The wire-tensioning plate of a coil winder sits on a stem that stands in the open mouth of the 12 mm head plate. An arm has to hold that stem from behind the head plate. Datum: the stem's axis and the head plate's rear face.
- Stem: 7.95 mm across, square to the head plate. It must slide for setting, then lock with a key from the mouth's open side, away from the head plate. Its own plate begins 40.5 in front of the datum face.
- The mouth's edge is 43.5 from the axis. Two M4 threads lie beyond it, at 52 and 66, in line with the stem.
- Behind: a guard's edge crosses 41 from the axis, 10.5 behind the face; a round belt runs 51 from the axis, 17 behind it.
- Beside: a nut 38 across, centred 66.6 along and 28.8 to one side.
- Load: 60 N backward along the stem, acting 19 from its axis toward the screws.
- 150 a year, dry workshop.

Height is short behind the head plate, so the arm is a flat bar 9 mm thick, which passes the guard by 1.5. Its width of 16 passes the nut by 1.8. Two countersunk screws hold it, and their sunk heads leave the round belt its full 8 mm.

Nine millimetres alone would guide the stem poorly. A boss 16 across therefore rises 19 forward through the mouth, which makes the 8 mm bore 28 long, three and a half times its diameter. An M4 thread enters from the arm's free end, at half its thickness, where a key reaches it.

At the first screw the load bends the bar, less the countersink's width, with 60 × (52 − 19)/95 = 21 MPa, so aluminium is strong enough. Bar and boss are milled in one piece from 6061, which cuts fast and saves a joint between them, and anodised black.

The model, in CadQuery:

```python
"""Backing arm."""

import cadquery as cq

CLEAR = {3: 3.4, 4: 4.5, 5: 5.5, 6: 6.6, 8: 9}  # ISO 273

STEM_BORE = 8
BACKING_ARM_W, BACKING_ARM_T, BACKING_BOSS_L, BACKING_SCREWS = 16, 9, 19, (52, 66)

arm = (
    cq.Workplane("XY")
    .center(BACKING_SCREWS[1] / 2, 0)
    .slot2D(BACKING_SCREWS[1] + BACKING_ARM_W, BACKING_ARM_W)
    .extrude(-BACKING_ARM_T)
)
boss = cq.Workplane("XY").circle(BACKING_ARM_W / 2).extrude(BACKING_BOSS_L)
cross_hole = cq.Workplane("YZ", origin=(0, 0, -BACKING_ARM_T / 2)).circle(4 / 2).extrude(-BACKING_ARM_W)

result = (
    arm.union(boss)
    .faces(">Z")
    .workplane(origin=(0, 0, 0))
    .hole(STEM_BORE)
    .cut(cross_hole)
    # For ISO 10642 screws
    .faces("<Z")
    .workplane(origin=(0, 0, 0))
    .pushPoints([(s, 0) for s in BACKING_SCREWS])
    .cskHole(CLEAR[4], 2 * 1.12 * 4, 90, depth=14)
)
```
